On a press carrier, each 25 mm guide column runs through two ball bushings, 40 outside and 59 long, one above and one below a 20 mm platen. Each sits in its own housing, 68 high, screwed to the platen. The housings are bored 40 from the platen's side, as deep as you ask, and the platen has a 40 bore as well.

This part must line up the two housings and keep the bushings apart. It may touch neither column nor balls.

Pressing tilts the carrier: 276 N·m in normal work, 433 N·m at worst, shared by four columns. A bushing is rated at 980 N dynamic and 1,570 N static. Keep at least 2.5 of metal at each housing's closed end. Sixteen a year.

One ring through the platen's bore and into both housings does both jobs. Its length sets the bushings' spacing, and so their load.

At 32 long it stands 6 into each housing, and the bushings' centres are 59 + 32 = 91 apart. Normal work then gives 276,000/(4 x 91) = 758 N a bushing, and the worst case 1,190 N, both inside the ratings. With 0.1 of end play the housing bore is 65.1 deep and leaves 2.9 of its 68. A longer ring would soon break the 2.5 limit.

The outside is 39.97, for a close sliding fit in the 40 bores, with 0.5 chamfers to start it. The 27 bore clears the column by 1 all round.

It is turned from 6061 with bore and outside in one chucking, so they are concentric, then parted off, faced to length and anodised.

CAD program (CadQuery, mm):

```python
"""Bush spacer. Passes through the platen's bore into both housings, and lines them up."""

import cadquery as cq

BUSH_D = 40
GUIDE_CLEAR = 27
BUSH_SPACER, BUSH_SPACER_CHAMFER = (BUSH_D - 0.03, 32), 0.5  # it holds a column's two bushings apart, against the carrier's tilting moment

d, height = BUSH_SPACER

result = (
    cq.Workplane("XY")
    .circle(d / 2)
    .extrude(height)
    .edges("%CIRCLE")
    .chamfer(BUSH_SPACER_CHAMFER)
    .cut(cq.Workplane("XY").circle(GUIDE_CLEAR / 2).extrude(height))
)
```
